Users take the lid off a floor robot's dirty water tank to rinse it, then press it back on. An air pump keeps the tank up to 5 kPa below room pressure, so the lid has to seal every time.

Datum: the robot's centre, on the floor; x right, y forward, z up, mm. The lid's underside lies on the tank's edge at z 50.
- Tank's inside: straight walls at x ±70 and y −131, rear wall an arc of radius 173.3, corners rounded by 1.
- Lid's rim, which plugs into it: outside at x ±69 and y −132, arc of radius 172.3, 3 deep, sharp corners.
- The seal must stay on the lid when it is taken off.
- Dirty water with detergent; 300,000 a year.

Between lid and tank there is a gap of 1 mm all round, so the seal is a closed silicone band that follows the D-shaped rim. It is 1.35 mm wide and squeezed by 0.35 mm, or 26 %. Most of that lies on the outside, where it stands 0.25 mm into the tank's wall. The inside is 0.1 mm tighter than the rim, which places the band but doesn't hold it: over a length of 331 mm it stretches by 0.75 mm, or 0.2 %. Squeezed, it grips the tank as hard as the smooth rim, and without a bond it could stay behind in the tank when the lid is taken off. So it is bonded to the rim all round with a neutral-cure silicone adhesive that holds on the lid's plastic, and the adhesive cures before the lid goes on a tank.

It is 2.6 mm high on a rim of 3 mm, which leaves the rim's lower edge free to find the tank first. With 1 mm of play the rim doesn't centre the lid, though. Pushed out by the rim, the band stands 0.35 mm over the tank's edge with the lid centred, and up to 1.35 mm with the lid to one side, so a square lower edge would land there, where it could fold and leak. That outer edge therefore has a bevel 1.1 mm wide and 1.1 mm high, which starts the band 0.75 mm inside the tank's wall. This alone is 0.25 mm less than the rim's play, so a lid that is further off centre can still catch the band until the tank's inner edge has a bevel too. The tank's designer is asked for one of 0.5 x 0.5 mm, which must be in before the tank's mould is made. Together the two bevels take in a lid that is up to 1.25 mm off centre, which is more than the rim allows, and leave 1 mm of full width to seal. The outer corners are rounded by 1.25 mm to follow the tank's.

At 1.35 mm the band is too thin for a cutting die, which would squash it and leave slanted sides, so it is moulded. Silicone keeps its spring through wetting and rinsing.

The part in build123d (millimetres):

```python
"""Dirty tank gasket, bonded to the rim of the tank's lid."""

from math import copysign
from build123d import *

DRAFT = 0.6
RADIUS = 175.5
TANK_X = 72
TANK_Y = -129
DIRTY_Z = (30, 50)


def rect(x0, x1, y0, y1, r=0):
    with BuildSketch() as s, Locations(((x0 + x1) / 2, (y0 + y1) / 2)):
        RectangleRounded(abs(x1 - x0), abs(y1 - y0), r) if r else Rectangle(abs(x1 - x0), abs(y1 - y0))
    return s.sketch


def discs(d, *centres):
    with BuildSketch() as s, Locations(*(centres or [(0, 0)])):
        Circle(d / 2)
    return s.sketch


def blunted(outline, r):
    """The outline with all its corners rounded."""
    face = outline.face()
    return Sketch([face.fillet_2d(r, face.vertices())])


def drafted(outline, start, end, draft=DRAFT, on=Plane.XY):
    """The sketch extruded from start, where it has its size, to end, narrowing by the draft."""
    base, way = on.offset(start), on.z_dir * copysign(1, end - start)
    solids = [Solid.extrude(base * face, way * abs(end - start)) for face in outline.faces()]
    walls = lambda solid: [f for f in solid.faces() if abs(f.normal_at().dot(way)) < 0.5]
    return [s.draft(walls(s), Plane(base.origin, z_dir=way), draft) if draft else s for s in solids]


def pad(outline, start, end, draft=DRAFT, on=Plane.XY):
    add(drafted(outline, start, end, draft, on))


def dirty_outline(less=0):
    return discs(2 * (RADIUS - 0.2 - less)) & rect(-TANK_X + less, TANK_X - less, -200, TANK_Y - less)


with BuildPart() as p:
    pad(blunted(dirty_outline(1.75), 1.25) - dirty_outline(3.1), DIRTY_Z[1], DIRTY_Z[1] - 2.6, 0)
    chamfer(p.faces().sort_by(Axis.Z)[0].outer_wire().edges(), 1.1)  # leads the band past the tank's edge

result = p.part
```
